Back half of a small gearbox that turns a toy's light ring. Coordinates (u, v) are from the ring shaft's axis, v up; h is depth from this part's back.

Steel pins, 1 x 8 mm, stand at (-7.43, 0.52), (-12.84, -1.13) and (5.7, -4.3), from h 0.3. The parts on them start at h 2.8, 4.2 and 1.4. A gear hub of 6.0 mm turns on the shaft's axis. The other half's plate lies at h 7.8, with screw holes at (-18.2, -4.8) and (10.6, -4.8); a finger on it reaches back to h 3.0 and keeps pawl and spring in.

The third pin carries a pawl. A spring, 1.5 mm across and 4.2 long, pushes it from the +u side, starting at (6.2, -1.5); that end needs 0.6 mm of room to sink as the pawl lifts. The pawl's tail must stop upward at v -3.8, from u 7.6, against 3.2 N.

The circuit board is at v -6.5, with soldered leads at u -12.7 and -14.6. A body wall stands at h -1 up to v -3, and leans in above that: to h -0.7 at v 1.5 and h -0.3 at v 4.2. 100,000 a year.

Everything here has to keep its place relative to three pins, so one acetal moulding carries them all. Acetal is stiff, and the turning hub slides well in it.

The plate is 1.2 mm thick with a 6.2 mm hole for the hub. Each pin stands in a 3 mm boss with a 0.99 mm bore. The bosses end 0.1 mm short of the parts that turn on them, so they set the heights without washers. Small pads on the back leave 0.8 mm of floor under each pin and reach only 0.5 mm toward the body wall.

The spring lies in a pocket 1.8 mm high. Its floor falls 0.6 mm toward the mouth, so the spring can follow the pawl. The underside of that same wall is the tail's stop.

Two posts rise to h 7.8 for the other half's screws. The plate's foot stands on the board, and an arch 6 mm wide and 2.7 high bridges the soldered leads.

The part in OpenSCAD (millimetres):

```openscad
/* Gear case. */

$fn = 96;
eps = 0.01;

AXIS_Z = 19;
WALL = 1;
DRAFT = 1;
LIGHT_PRESS = 0.01;
PILOT_D = 1.1;
BOSS_D = 3;
JOURNAL_PLAY = 0.2;
DETENT_H = 0.4;
CASE_T = 1.2;
MODULE = 0.3;
MESH_IN = 0.05;  // the pins stand this much closer, since the load takes up the play of the bores
WHEEL_TEETH = 28;
PINION_TEETH = 10;
PIN_GEAR_TEETH = 40;
MESH_ANGLES = [176, 197];  // from each axis to the next faster one
FACE = 1;
PIN_GEAR_FACE = 1.5;
END_PLAY = 0.2;
SHAFT_FLOAT = 0.3;
GEAR_PIN_D = 1;
GEAR_PIN_H = 0.3;
PIN_FLOOR = 0.8;
PAWL_H = CASE_T + END_PLAY;
PAWL_T = 1.3;
PIN_GEAR_H = PAWL_H + PAWL_T + SHAFT_FLOAT;
SLOW_H = PIN_GEAR_H + PIN_GEAR_FACE + DETENT_H + SHAFT_FLOAT;  // underside of the slower compound gear's wheel
FAST_H = SLOW_H + FACE + 2 * END_PLAY;
PINION_L = SLOW_H - PIN_GEAR_H + END_PLAY;
COVER_H = FAST_H + FACE + END_PLAY;
GEAR_HUB_D = 6;
PAWL_AT = [5.7, -4.3];
PAWL_BACK = 0.5;
PAWL_TAIL = [2.6, 0.5, 1.5];
SPRING_D = 1.5;
SPRING_L = 4.2;
SPRING_ARM = 2.8;
SPRING_DIP = 0.6;  // the pocket's floor falls toward its mouth, where pip and spring swing down as the pawl lifts
CASE_POSTS = [[-18.2, -4.8], [10.6, -4.8]];
LEAD_ARCH = [-13.6, 6, 2.7];
BOARD_T = 0.8;
BOARD_Z = 11.7;
BOARD_TOP = BOARD_Z + BOARD_T;

function polar(r, angle, origin = [0, 0]) = origin + r * [cos(angle), sin(angle)];

// What a drafted wall moves over that height.
function lean(height) = height * tan(DRAFT);

SLOW_AT = polar(MODULE * (PIN_GEAR_TEETH + PINION_TEETH) / 2 - MESH_IN, MESH_ANGLES[0]);
FAST_AT = polar(MODULE * (WHEEL_TEETH + PINION_TEETH) / 2 - MESH_IN, MESH_ANGLES[1], SLOW_AT);
GEAR_PINS = [SLOW_AT, FAST_AT, PAWL_AT];
PIN_TOPS = [SLOW_H - PINION_L, FAST_H - PINION_L, PAWL_H];
CASE_FOOT = BOARD_TOP - AXIS_Z;
CASE_ENDS = [CASE_POSTS[0][0] - BOSS_D / 2 - 0.1, CASE_POSTS[1][0] + BOSS_D / 2 + 0.1];
SPRING_AT = [PAWL_AT[0] + PAWL_BACK, PAWL_AT[1] + SPRING_ARM];

// The cored hole for a screw, from z = 0 upward.
module pilot_hole(depth) {
    r = PILOT_D / 2 + 0.03;
    translate([0, 0, -eps])
        cylinder(h = depth + eps, r1 = r, r2 = r - 0.6 * lean(depth));
}

// Rounds all corners, outer and inner.
module rounded(r) {
    offset(r = r) offset(delta = -r)
        offset(r = -r) offset(delta = r)
            children();
}

// The plate of case or cover; its arch bridges what is soldered to the board there.
module case_outline(arch) {
    x0 = CASE_ENDS[0];
    x1 = CASE_ENDS[1];
    difference() {
        rounded(0.8)
            polygon([
                [x0, CASE_FOOT], [x1, CASE_FOOT], [x1, -1], [x1 - 1.2, 0.4], [6, 0.6],
                [2, 4.2], [-2, 4.2], [-9, 2.2], [-14.5, 0.6], [x0, -3.4]
            ]);
        circle(d = GEAR_HUB_D + JOURNAL_PLAY);
        translate([arch[0], CASE_FOOT])
            offset(r = 0.6)
                square([arch[1] - 1.2, 2 * arch[2] - 1.2], center = true);
    }
}

// the spring's pocket, whose lower wall is the pawl's stop
module spring_pocket() {
    x = SPRING_AT[0];
    y = SPRING_AT[1];
    stop = PAWL_AT[1] + PAWL_TAIL[1];
    room = SPRING_D + 0.3;
    translate([0, 0, CASE_T])
        linear_extrude(PIN_GEAR_H - CASE_T)
            polygon([
                [x + 1.4, stop],
                [x + SPRING_L + WALL, stop],
                [x + SPRING_L + WALL, y + room / 2 + 0.2],
                [x + SPRING_L + 0.2, y + room / 2 + WALL],
                [x + 2, y + room / 2 + WALL],
                [x + 2, y + room / 2],
                [x + SPRING_L, y + room / 2],
                [x + SPRING_L, y - room / 2],
                [x + 1.4, y - room / 2 - SPRING_DIP]
            ]);
}

difference() {
    union() {
        linear_extrude(CASE_T) case_outline(LEAD_ARCH);
        // posts for the cover
        for (at = CASE_POSTS)
            translate([at[0], at[1], CASE_T])
                cylinder(h = COVER_H - CASE_T, r1 = BOSS_D / 2 + 0.05,
                         r2 = BOSS_D / 2 + 0.05 - lean(COVER_H - CASE_T));
        spring_pocket();
        // bosses of the three pins, which stand on a floor here and in the cover
        for (i = [0 : 2])
            translate(GEAR_PINS[i]) {
                cylinder(h = PIN_TOPS[i] - END_PLAY / 2, r = GEAR_PIN_D / 2 + WALL);
                cylinder(h = 2 * (PIN_FLOOR - GEAR_PIN_H), r = GEAR_PIN_D, center = true);
            }
    }
    for (at = GEAR_PINS)
        translate([at[0], at[1], GEAR_PIN_H])
            cylinder(h = COVER_H, d = GEAR_PIN_D - LIGHT_PRESS);
    for (at = CASE_POSTS)
        translate([at[0], at[1], COVER_H])
            mirror([0, 0, 1])
                pilot_hole(COVER_H - CASE_T);
}
```
